Two motor plugs hang under the tail of a robot's drive unit, where scaffolding and hoses can knock them from the inner side. Measured from the axle, the plugs are 22 mm thick, 232 and 299 behind, and reach 83 below, and their cables, up to 8 mm thick, leave toward that inner side at 74 below; the guard goes under a sheet whose underside is 45 below and flat from 170 behind, beneath a 10 mm plate with M4 threads 185, 255 and 320 behind. A tail wall closes the space at 335; parts get wet and are hit now and then, and 100 are made a year.

The cables have to get out on the side that needs guarding, and the guard as drawn stays clear above them. It stops 66 mm below the axle, 4 above the cables. The plugs' lowest 17 mm stay exposed, so it doesn't yet keep knocks off them. It must reach 85 below the axle, which makes it 40 high, with two slots 12 wide, 232 and 299 behind, open at the bottom and cut up to 66 below. The cables then still run straight out, and the M4 screws must be 50 long.

It is a plain bar of 6061, 160 long, 21 high and 10 thick, so that it carries the plate above straight on down. It runs from 175 behind the axle to the tail wall and so spans both plugs.

Three 4.5 mm holes go through its full height. M4 screws pass from below through guard and sheet into the plate, so a bent guard is changed without opening the unit. The outline is laser-cut and the long holes are drilled in a jig.

The model, in CadQuery:

```python
"""Socket guard."""

import cadquery as cq

CLEARANCE = {3: 3.4, 4: 4.5, 5: 5.5, 6: 6.6, 8: 9}
POD_IN, POD_OUT = 42, 52                             # faces of a side plate
POD_REAR = 335
TAIL_BOTTOM = -43
TAIL_WALL_BOTTOM = -66
COVER_T = 2
BELLY_SCREWS_Y = (185, 255, 320)
GUARD_FRONT = 175

# Carries the inner plate on down, to shield the motor's plugs; their lowest 17 mm are still open to knocks
top, t = TAIL_BOTTOM - COVER_T, POD_OUT - POD_IN
result = (
    cq.Workplane("YZ")
    .center((GUARD_FRONT + POD_REAR) / 2, (TAIL_WALL_BOTTOM + top) / 2)
    .rect(POD_REAR - GUARD_FRONT, top - TAIL_WALL_BOTTOM)
    .extrude(t / 2, both=True)
    .edges("|X")
    .fillet(2)
    .faces(">Z")
    .workplane(origin=(0, 0, top))
    .pushPoints([(0, y) for y in BELLY_SCREWS_Y])
    .hole(CLEARANCE[4])
)
```
